- The running surface of one small roller in a mecanum wheel for a toy car.
- The wheel should roll like a plain disc of 80 mm diameter. It has nine rollers, with their axes at 45° to the wheel's and 32.5 mm from its centre.
- From the roller's middle: its acetal core is 7.8 mm across, narrowing in an arc to 7.0 mm at ±17.7 mm. There, collars of 9.4 mm begin.
- The wheel's hard lobes reach a radius of 38.7 mm and the core's collars 39.6 mm. Neither may ever touch the floor.
- Load: up to 3.2 N on one roller, and it must not slip round or along the core.
- Dry, hard indoor floors, which it shouldn't mark.
- 360,000 a year.

Grip and quiet running call for a soft tread, and this many can't be slid on by hand. TPE is moulded straight over the finished core. It doesn't bond to acetal, so it fills the space between the collars, which stop it from moving along. Round the core it is held only by its own shrinkage, which needs a test.

The outside sets the ride. The middle has to be 40 - 32.5 = 7.5 mm in radius. Each roller serves 40° of the wheel, so it hands over 20° from its middle. An arc down to 5.3 mm at the ends, about 72 mm in radius, touches the floor there 17.5 mm along, just inside the tread's end. The wheel's radius is then 39.96 mm, so it rolls within 0.04 mm of round.

The TPE is 3.6 mm thick in the middle and 1.8 mm at the ends. The hard lobes stay about 1.2 mm off the floor and the core's collars only about 0.4 mm, less what the tread squashes, which needs a test. The gate is on an end face, off the running surface.

The model, in FreeCAD:

```python
"""Roller tread. The barrel's arc keeps the wheel round as one roller takes over from the next."""

import FreeCAD as App
import Part
from FreeCAD import Vector

ROLLER_R, TREAD_END_R, TREAD_HALF = 7.5, 5.3, 17.7
CORE_WAIST = 7.8
CORE_NECK = 7

core_bottom = Vector(CORE_NECK / 2, 0, -TREAD_HALF)
core_top = Vector(CORE_NECK / 2, 0, TREAD_HALF)
tread_top = Vector(TREAD_END_R, 0, TREAD_HALF)
tread_bottom = Vector(TREAD_END_R, 0, -TREAD_HALF)

profile = Part.Wire([
    Part.Arc(core_bottom, Vector(CORE_WAIST / 2, 0, 0), core_top).toShape(),
    Part.LineSegment(core_top, tread_top).toShape(),
    Part.Arc(tread_top, Vector(ROLLER_R, 0, 0), tread_bottom).toShape(),
    Part.LineSegment(tread_bottom, core_bottom).toShape(),
])
tread = Part.Face(profile).revolve(Vector(0, 0, 0), Vector(0, 0, 1), 360)

result = tread
Part.show(result)
```
